We need the structural side of a tracked pool robot: it carries two wheels, the gear bushes and a clip-on cover. The same piece must serve left and right, 60,000 a year.

Datum: the hull's side face, midway between the axles; x along the robot, y up, z outboard.

- Axles at x = ±145. The wheel bushes have 22 mm bores with a 3 mm key and run from z = 16 to 56. A disc on each stub's end keeps the wheel on, with a 4.2 mm screw on the axle and two 2.6 mm keys, 2.5 mm long, 7 mm either side of it along x.
- Hull bosses, 9 mm across and 13 long, for 4.2 mm screws: (±158.7, 37.6), (±122.1, -32.8), (±95, 58). The lower rear boss is 1.8 mm longer along x. Positions scatter by up to 0.9 mm along x and 0.3 mm in height.
- Pressed 22 mm gear bushes, flanges at z = 7, each with a 3 mm key on top, 0.9 mm proud, from z = 4 to 7: (±173.3, -28.3), (116.7, 28.3), (-105.7, -7.6).
- A ring gear of 61.5 mm outer radius turns about each axle from z = 9 to 22. The belt starts at z = 22.5.
- The cover's hooks need windows 30 mm high at x = ±48, outer face at z = 52.5.

The belt pulls each axle with 100 N at z = 43.5. Everything runs wet, with sand.

Two cantilevered axles under constant belt pull ask for stiffness in water, so I mould the frame in PP-GF30 as one piece.

A 3 mm plate joins two drums of 65 mm radius, which surround the ring gears and end 1 mm short of the belt. In each drum a cone 16 mm high carries the stub, and ribs tie it to the drum's wall. The stub is hollow to keep its wall even, at 2.6 mm, except at its foot, where the hollow flares and leaves 1.8 mm, measured radially. There, 100 N x 27.5 mm gives about 5 MPa.

All six hull sockets are slots with 1.8 mm of travel, 0.9 mm either way, which covers the scatter along x. The long boss fills its slot and sets the frame lengthwise. The two lower sockets set the height, and the upper four are 0.6 mm wider, 0.3 mm either way for the scatter in height, so they only clamp.

With four bush seats, three of them used on either side, one mould makes both frames. Two hollow posts, each with a window in its end wall, take the cover's hooks. Rib roots inside the drums and on the plate are rounded by 0.8 mm.

CAD program (CadQuery, mm):

```python
"""Side frame. One piece for both sides: plate, two ribbed gear drums with axle stubs and bush seats, screw towers, and posts for the cover."""

import math
import cadquery as cq

DRAFT = 1
PILOT = 0.8
UP, DOWN = cq.Vector(0, 0, 1), cq.Vector(0, 0, -1)
WHEELBASE, AXLE_Z = 290, 70
WHEEL_X = 156
MODULE = 2
RING_TEETH = 56
PINION_TEETH = 16
MESH = MODULE * (RING_TEETH - PINION_TEETH) / 2
ROLLER_ANGLE, DRIVE_ANGLE = -45, {1: 135, -1: 191}  # where the pinions stand in the ring gear; the drive's pinion is at end 1 on the robot's left side, at end -1 on its right
HULL_HALF, FRAME_WALL, DRUM_R = 134, 3, 65
GEAR_X = 143
BUSH_D = 22
STUB_D = 22
STUB_END = 190
PEDESTAL, DRUM_RIBS, DRUM_SCREWS = 16, (-10, 30, 100, 275), (70, 235)  # height of the stub's foot; angles of ribs and screws round it
FRAME_EAR, FRAME_BOSS = (95, 128), (9, 13)  # the ears' screws, from the middle along x and above the pool's floor, as AXLE_Z is; the hull's bosses, across and long
FRAME_SLOT, FRAME_EASE = 1.8, 0.6  # the sockets' travel along the frame, and the upper ones' extra width, for the scatter of two mouldings
RIB_FILLET = 0.8  # at the roots of ribs and bosses
CLIP_POSTS = (-48, 48)
CLIP_SPAN = 15
CLIP_SEAT = 186.5


def block(x0, x1, y0, y1, z0, z1):
    return cq.Solid.makeBox(x1 - x0, y1 - y0, z1 - z0, cq.Vector(x0, y0, z0))


def lean(height, draft=DRAFT):
    return abs(height) * math.tan(math.radians(draft))


def peg(at, d, length, way=UP, draft=DRAFT):
    """A boss, pin or hole of diameter d at its foot, which narrows along its way."""
    if not draft:
        return cq.Solid.makeCylinder(d / 2, length, cq.Vector(*at), way)
    return cq.Solid.makeCone(d / 2, d / 2 - lean(length, draft), length, cq.Vector(*at), way)


def rounded(width, height, r=0):
    sketch = cq.Sketch().rect(width, height)
    return sketch.vertices().fillet(r).reset() if r else sketch


def pad(x0, x1, y0, y1, z0, z1, r=0, draft=DRAFT):
    """A rib, pad or pocket with that outline at z0, which narrows toward z1."""
    less = 2 * lean(z1 - z0, draft)
    foot = rounded(x1 - x0, y1 - y0, r)
    top = rounded(x1 - x0 - less, y1 - y0 - less, max(r - less / 2, 0.3) if r else 0)
    return (
        cq.Workplane("XY", origin=((x0 + x1) / 2, (y0 + y1) / 2, z0))
        .placeSketch(foot, top.moved(cq.Location(cq.Vector(0, 0, z1 - z0))))
        .loft(ruled=True)
        .val()
    )


def turned(points, at=(0, 0, 0)):
    """A body of revolution from (radius, height) points."""
    return cq.Workplane("XZ").polyline(points).close().revolve(360, (0, 0, 0), (0, 1, 0)).translate(at).val()


def pilot(at, d, deep, way=DOWN):
    return peg(at, PILOT * d, deep, way, 0.55)


def through(at, d, long, way=UP):
    return peg(at, d, long, way, draft=0)


def oval(steps, travel, at=(0, 0, 0)):
    """A hole or boss through (radius, height) steps, drawn out along x by travel."""
    x, y, z0 = at
    wires = [cq.Workplane("XY", origin=(x, y, z0 + z)).slot2D(travel + 2 * r, 2 * r).val() for r, z in steps]
    return cq.Solid.makeLoft(wires, True)


def bodies(shapes, places=((0, 0),)):
    """The shapes, repeated at each of the places."""
    return cq.Workplane("XY").newObject([shape.moved(cq.Location(cq.Vector(x, y, 0))) for x, y in places for shape in shapes])


def inside_corner(edge, part, least=50):
    """Whether two faces close a hollow corner at the edge, turning by so many degrees or more."""
    middle = edge.positionAt(0.5)
    faces = edge.ancestors(part, "Face").Faces()
    if len(faces) != 2:
        return False
    a, b = [face.normalAt(middle) for face in faces]
    # beside a hollow corner this point lies in the material, beside an outer one in the air
    return math.degrees(a.getAngle(b)) > least and part.isInside(middle + (a - b) * 0.05)


def polar(r, degrees):
    return r * math.cos(math.radians(degrees)), r * math.sin(math.radians(degrees))


def out(x):
    return x - HULL_HALF


WEB = out(WHEEL_X)  # inboard face of the wheel's web, where the ring gear ends


def stub(end=out(STUB_END)):
    """The axle stub, with the key that stops the bush from turning."""
    pin = peg((0, 0, PEDESTAL), STUB_D, end - PEDESTAL, draft=0.55)
    key = pad(-1.5, 1.5, 8, STUB_D / 2 + 1.2, PEDESTAL, end, draft=0.55)
    return cq.Workplane(obj=pin).union(bodies([key])).val()


BUSH_SEAT = out(GEAR_X) - 2


def bush_key(grown=0):
    return block(-1.5 - grown, 1.5 + grown, BUSH_D / 2 - 1, BUSH_D / 2 + 0.9 + grown, BUSH_SEAT - 3 - grown, BUSH_SEAT)


def in_drum(end, angle):
    """A place on the pinions' circle, in the drum at that end of the side frame."""
    x, y = polar(MESH, angle)
    return end * (WHEELBASE / 2 + x), y


PINION_SEATS = [in_drum(e, a) for e in (1, -1) for a in (ROLLER_ANGLE, DRIVE_ANGLE[e])]
FRAME_SCREWS = [at for e in (1, -1) for at in (*[in_drum(e, a) for a in DRUM_SCREWS], (e * FRAME_EAR[0], FRAME_EAR[1] - AXLE_Z))]  # from the frame's middle
DRUM_BREAK = 5  # end of the drum's bevel


def clip_post(y, depth=0):
    return pad(y - 13 + depth, y + 13 - depth, -23 + depth, 23 - depth, -depth, out(CLIP_SEAT) - depth, 6 - depth)


def frame_plate(high):
    outline = (
        cq.Sketch()
        .slot(WHEELBASE, 2 * (DRUM_R - DRUM_BREAK))
        .push([(e * FRAME_EAR[0], FRAME_EAR[1] - AXLE_Z + 6) for e in (1, -1)])
        .trapezoid(50, 20, 50)
        .reset()
        .clean()
    )
    return cq.Workplane("XY").placeSketch(outline).extrude(high)


def drum_rib(end, angle, high):
    """From the stub's foot to the drum's wall; it ducks under the ring gear."""
    low, tips = min(high, BUSH_SEAT + 0.8), MODULE * RING_TEETH / 2 - 3
    step = [(tips, low), (tips - 0.2, high - 3), (tips - 3, high)] if high > low else []
    rib = (
        cq.Workplane("XZ", origin=(0, 2, 0))
        .polyline([(10, 1), (DRUM_R - 5, 1), (DRUM_R - 1.5, DRUM_BREAK), (DRUM_R - 1.5, low), *step, (10, high)])
        .close()
        .extrude(4)
        .intersect(bodies([pad(0, DRUM_R, -1.3, 1.3, 0, PEDESTAL + 1, draft=0.6)]))
    )
    place = cq.Location(cq.Vector(end * WHEELBASE / 2, 0, 0), cq.Vector(0, 0, 1), angle if end > 0 else 180 - angle)
    return rib.val().moved(place)


def frame_socket(y, v):
    """Slots for a boss of the hull and its screw. The lower two fit in height and carry the hull; the upper four are only clamped."""
    (boss, long), ease = FRAME_BOSS, FRAME_EASE * (v > 0)
    r = (boss + ease) / 2 + 0.1
    return [oval(steps, FRAME_SLOT, (y, v, 0)) for steps in ([(r + 0.6, 0), (r, 0.6), (r - lean(long), long)], [(2.3 + ease / 3, z) for z in (long - 1, long + 4)])]


def in_frame_root(edge):
    """Roots of ribs, cones and towers inside a drum, and of all that stands on the plate between the drums, clear of its edge."""
    x, y, z = edge.positionAt(0.5).toTuple()
    r = math.hypot(abs(x) - WHEELBASE / 2, y)
    return edge.Length() > 2.7 and (r < DRUM_R - 6 or r > DRUM_R + 1 and z < FRAME_WALL + 0.1 and not (abs(x) < 1 and abs(y) > DRUM_R - 6))


rim, end, (boss, long) = WEB - 0.5, out(STUB_END), FRAME_BOSS
frame = frame_plate(FRAME_WALL)
for e in (1, -1):
    y = e * WHEELBASE / 2
    bevel = turned([(DRUM_R - 3, 2), (DRUM_R, 2), (DRUM_R, DRUM_BREAK)], (y, 0, 0))
    frame = frame.union(cq.Workplane(obj=bevel).intersect(frame_plate(DRUM_BREAK + 1)))
    drum = turned([(0, 0), (DRUM_R - 4, 0), (DRUM_R, DRUM_BREAK), (DRUM_R - 0.2, rim), (DRUM_R - 2.5, rim), (DRUM_R - 2.7, DRUM_BREAK + 1), (DRUM_R - 5.2, FRAME_WALL), (20, FRAME_WALL), (12.8, PEDESTAL), (0, PEDESTAL)], (y, 0, 0))
    frame = frame.union(bodies([drum]))
    ribs = [drum_rib(e, a, PEDESTAL) for a in (*DRUM_RIBS, *DRUM_SCREWS, DRIVE_ANGLE[-e])] + [drum_rib(e, a, BUSH_SEAT - 0.5) for a in (ROLLER_ANGLE, DRIVE_ANGLE[e])]
    frame = frame.union(bodies(ribs))
frame = (
    frame.union(bodies([pad(-62, 62, v - 1.2, v + 1.2, 1, rim) for v in (-DRUM_R + 6.5, DRUM_R - 6.5)]))  # the belt's runs pass these
    .union(bodies([pad(-89, 89, v - 1, v + 1, 1, 10) for v in (-30, 30)]))
    .union(bodies([peg((0, 0, 1), BUSH_D + 5.5, BUSH_SEAT - 1)], PINION_SEATS))
    .union(bodies([clip_post(y) for y in CLIP_POSTS]))
    .union(bodies([peg((0, 0, 1), boss + 5.6 + FRAME_SLOT / 2, long + FRAME_WALL - 1)], FRAME_SCREWS))  # the towers sit over the hull's bosses
)
body = frame.solids().val()
frame = frame.edges().filter(lambda edge: in_frame_root(edge) and inside_corner(edge, body)).fillet(RIB_FILLET)

axles = [(e * WHEELBASE / 2, 0) for e in (1, -1)]
bore = turned([(0, 0), (18, 0), (8.4, PEDESTAL + 1.5), (8, end - 3), (4.6, end - 3), (4.4, end - 17), (0, end - 17)])
frame = (
    frame.union(bodies([stub()], axles))
    .cut(bodies([bore], axles))
    .cut(bodies([pilot((0, 0, end), 4.2, 14.5)] + [through((x, 0, end - 3.5), 2.8, 4) for x in (-7, 7)], axles))
    .cut(bodies([peg((0, 0, BUSH_SEAT), BUSH_D, BUSH_SEAT, DOWN, 0.55), bush_key(0.15)], PINION_SEATS))
    .cut(bodies([clip_post(y, 2.7) for y in CLIP_POSTS]))
    .cut(bodies([block(y - 5.5, y + 5.5, -CLIP_SPAN, CLIP_SPAN, out(CLIP_SEAT) - 3, 60) for y in CLIP_POSTS]))
    .cut(bodies([socket for y, v in FRAME_SCREWS for socket in frame_socket(y, v)]))
)

result = frame
```
